This piece closes the top of a small mobile platform and carries its load. Five are needed a year.

Positions are from the platform's middle:
- It rests on eight posts, each 30 mm square with an M8 thread in its end, at (±135, ±335) and (±335, ±135).
- The load's frame is held by eight M6 screws from above, at x = ±165 and y = ±65 and ±190. Nobody can hold a nut from below.
- The load weighs 25 kg. When the platform starts on a ramp it also pulls sideways with 40 N, 250 mm above the surface.
- Electrics lie on a deck 285 mm below, and must be seen and reached from above.
- Everything stays inside a circle of 800 mm.
- Two people lift the platform, so mass counts. It is used in dry air.

A closed octagon of 6 mm plate would weigh 6.6 kg and hide the deck. I keep only what joins posts and screws: a ring, two webs 44 mm wide under the load's screws, and two cross webs 30 mm wide. That leaves about 2.4 kg of 6061 and five large openings.

Sideways pull adds 40 × 250 / 330 = 30 N to one web, which then carries 153 N. As a beam between posts 670 mm apart it bends by 16 N m. At a nut's hole the section is 35 mm wide, so the stress is 16,000 / 212 = 75 MPa, far below yield. The webs will sag visibly, though, unless the load's frame is stiff.

The shape is flat, so laser cutting suits it. The eight 8.7 mm holes for press-in M6 nuts are drilled for a true fit. The inner corners have 8 mm radii, and a router breaks the edges that hands touch.

CAD program (CadQuery, mm):

```python
"""Top plate."""

from math import cos, radians, sin, sqrt
import cadquery as cq

ROOT2 = sqrt(2)
CLEARANCE = {3: 3.4, 4: 4.5, 5: 5.5, 6: 6.6, 8: 9}
CLINCH_HOLE = {3: 4.2, 4: 5.4, 5: 6.4, 6: 8.7}  # self-clinching standoffs and nuts
PROFILE = 30
ACROSS, SIDE_W = 700, 300
POST_X, POST_Y = (SIDE_W - PROFILE) / 2, (ACROSS - PROFILE) / 2
TOP_T = 6
TOP_RIM, TOP_CHAMFER_RIM, TOP_WEB, TOP_CROSS_WEB, TOP_CORNER = 45, 26, (143, 187), (175, 205), 8
PAYLOAD_HOLES = [(side * sum(TOP_WEB) / 2, y) for side in (-1, 1) for y in (-190, -65, 65, 190)]  # M6 nuts in the webs, for the load or its eye bolts


def pair(dx=0, dy=0):
    return [(-dx / 2, -dy / 2), (dx / 2, dy / 2)]


def turned(point, angle):
    c, s = cos(radians(angle)), sin(radians(angle))
    return (point[0] * c - point[1] * s, point[0] * s + point[1] * c)


def all_round(points, count=4):
    return [turned(p, 360 * k / count) for k in range(count) for p in points]


POST_HOLES = all_round([(-POST_X, -POST_Y), (POST_X, -POST_Y)])


def octagon(across, side):
    return all_round([(-side / 2, -across / 2), (side / 2, -across / 2)])


inside = ACROSS - 2 * TOP_RIM
webs = (
    cq.Workplane("XY")
    .pushPoints(pair(sum(TOP_WEB)))
    .rect(TOP_WEB[1] - TOP_WEB[0], ACROSS)
    .extrude(TOP_T)
)
cross_webs = (
    cq.Workplane("XY")
    .pushPoints(pair(dy=sum(TOP_CROSS_WEB)))
    .rect(sum(TOP_WEB), TOP_CROSS_WEB[1] - TOP_CROSS_WEB[0])
    .extrude(TOP_T)
)
windows = (
    cq.Workplane("XY")
    .polyline(octagon(inside, ACROSS + SIDE_W - 2 * ROOT2 * TOP_CHAMFER_RIM - inside))
    .close()
    .extrude(TOP_T)
    .cut(webs)
    .cut(cross_webs)
    .edges("|Z")
    .fillet(TOP_CORNER)
)
plate = (
    cq.Workplane("XY")
    .polyline(octagon(ACROSS, SIDE_W))
    .close()
    .extrude(TOP_T)
    .edges("|Z")
    .fillet(TOP_CORNER)
    .cut(windows)
    .faces(">Z")
    .workplane(origin=(0, 0, 0))
    .pushPoints(POST_HOLES)
    .hole(CLEARANCE[8])
    .pushPoints(PAYLOAD_HOLES)
    .hole(CLINCH_HOLE[6])
)

result = plate
```
